Design the glowing green pupil for a toy robot's eye, 200,000 a year, working behind a fixed clear window, so that no child touches it. All depths are from the eye's rim along its axis: the pupil shows through a 10.2 mm hole in a mirror whose back face is at 7.4 mm, it may come forward to the rim, and from behind a support ring, 12 mm outside and about 8.4 mm inside, presses it forward at 8.5 mm. A 3 mm lamp enters through that ring, tilted 13° to the axis, with its tip 5.4 mm deep and 0.5 mm off centre; the piece must spread its light and stay in place when the toy falls from 850 mm.

The lamp has to sit inside the pupil, so the piece is a hollow cap, moulded in green-tinted PC that lets the light through.

Its 10 mm barrel passes the mirror's hole with 0.1 mm to spare each side and ends in a rounded top 0.6 mm behind the rim. The wall is about 1.2 mm, so the tint looks even. That leaves a cavity 7.6 mm across at the back. The tilted lamp reaches no more than about 2 mm from the axis, well inside the 3.8 mm available, and its tip stays more than 3 mm below the cap's top, which gives the light room to spread.

A 12.4 mm flange, 1.1 mm thick, fills the gap between the mirror's back at 7.4 mm and the ring at 8.5 mm. It is too wide for the hole, so the clamped stack holds the pupil without glue or a screw. The gate sits on this flange, out of sight. The shape is fully round and needs only a two-plate mould.

The part in build123d (millimetres):

```python
"""Eye centre."""

from build123d import *

MIRROR_WALL = 1.1
MIRROR_BACK = -7.4
PUPIL_D, PUPIL_TOP, PUPIL_FLANGE_D = 10, -0.6, 12.4


def polygon(points):
    """A sketch through corners (a, b), or (a, b, radius) where one is rounded."""
    corners = [p[:2] for p in points]
    area = sum(a[0] * b[1] - a[1] * b[0] for a, b in zip(corners, corners[1:] + corners[:1]))
    with BuildSketch() as sketch:
        Polygon(*(corners if area > 0 else corners[::-1]), align=None)
        for a, b, radius in (p for p in points if len(p) > 2):
            fillet(sketch.vertices().sort_by_distance((a, b, 0))[0], radius)
    return sketch.sketch


def turn(points, plane=Plane.XY, mode=Mode.ADD):
    """Revolves corners (radius, height) about the plane's normal."""
    revolve(Plane(plane.origin, plane.x_dir, -plane.y_dir) * polygon(points), Axis(plane.origin, plane.z_dir), mode=mode)


r, back = PUPIL_D / 2, MIRROR_BACK - MIRROR_WALL
with BuildPart() as centre:
    turn([(0, PUPIL_TOP), (r - 0.1, PUPIL_TOP, r - 0.8), (r, MIRROR_BACK), (PUPIL_FLANGE_D / 2, MIRROR_BACK), (PUPIL_FLANGE_D / 2, back), (r - 1.2, back),
          (r - 1.3, PUPIL_TOP - 1.2, r - 2), (0, PUPIL_TOP - 1.2)])

result = centre.part
```
